Behind a kart's seat, a 22 mm stay slants down and rearward from the roll hoop, 16.5° off vertical. Its foot needs a fixed support. The datum is the axis of the frame's rear cross tube, 25 mm in diameter, at the kart's middle. The stay's axis lies on the middle plane and passes 217 mm directly above the datum, where one M6 bolt must cross it sideways, so that the buyer can attach it. If the kart lands on its hoop, the stay pushes with 1,500 N along its own line. The battery lid ends 14.7 mm ahead of the datum, and fuse caps on the lid begin 45 mm to each side. Rain gets everywhere. The yearly need is 2,000.

The stay has to be bolted on by hand, so I let it lie beside an upright tube and put one bolt through both. The upright stands 23.5 mm off the middle, half of 22 plus 25, so that the two tubes touch. It also passes between the fuse caps.

It is 25 x 2 mm S355 tube, notched onto the cross tube and welded. It clears the battery lid by 2.2 mm; a 30 mm tube would touch it.

The stay's push has 430 N rearward, which bends the foot by 430 × 204 = 88 N m. The 1,440 N downward acts 23.5 mm to the side and adds 34 N m across that. Together they make 94 N m, or 122 MPa over 770 mm³, against a yield of 355.

The tube runs 30 mm past the 6.6 mm bolt hole, which keeps the hole well away from the open end. It is powder coated with the frame.

The cross tube shuts the post's foot, and though a ribbed plug for 25 x 2 tube closes the top after coating, rain still enters round the bolt. Without a drain, water could stand 207 mm deep, up to the bolt hole, on the end that is bent most. So the post has a 5 mm drain hole in the side away from the stay, centred 20 mm above the datum. The wall at that hole carries under 70 MPa, so even tripled at the hole's edge it stays below the yield.

The inside is lowest at its front and rear, 6.8 mm above the datum, but the bending is worst there, so I keep the hole at the side. Up to 10.7 mm of water can then stay below the hole's edge. After coating, cavity wax is therefore sprayed in through the hole, to cover the bare steel down to the weld.

CAD program (CadQuery, mm):

```python
"""Stay post. The origin is on the post's own axis, 3 mm above the datum and 23.5 mm to its side; Z points up and X away from the stay."""

import cadquery as cq

HOLE = {6: 6.6, 8: 9, 10: 11}
TUBE = 25
WALL = 2
FRAME_Z = 128
STAY_FOOT_Z = 345

# The post's two ends, as heights above the ground like FRAME_Z and STAY_FOOT_Z.
START_Z = FRAME_Z + 3
END_Z = STAY_FOOT_Z + 30

# The drain hole, which also lets the cavity wax in after coating.
DRAIN_D = 5
DRAIN_Z = FRAME_Z + 20

notch = (
    cq.Workplane("YZ")
    .center(0, FRAME_Z - START_Z)
    .circle(TUBE / 2)
    .extrude(30, both=True)
)
hole = (
    cq.Workplane("YZ")
    .center(0, STAY_FOOT_Z - START_Z)
    .circle(HOLE[6] / 2)
    .extrude((TUBE + 2) / 2, both=True)
)
# Through one wall only, on the side away from the stay.
drain = (
    cq.Workplane("YZ")
    .center(0, DRAIN_Z - START_Z)
    .circle(DRAIN_D / 2)
    .extrude((TUBE + 2) / 2)
)

result = (
    cq.Workplane("XY")
    .circle(TUBE / 2)
    .circle(TUBE / 2 - WALL)
    .extrude(END_Z - START_Z)
    .cut(notch)
    .cut(hole)
    .cut(drain)
)
```
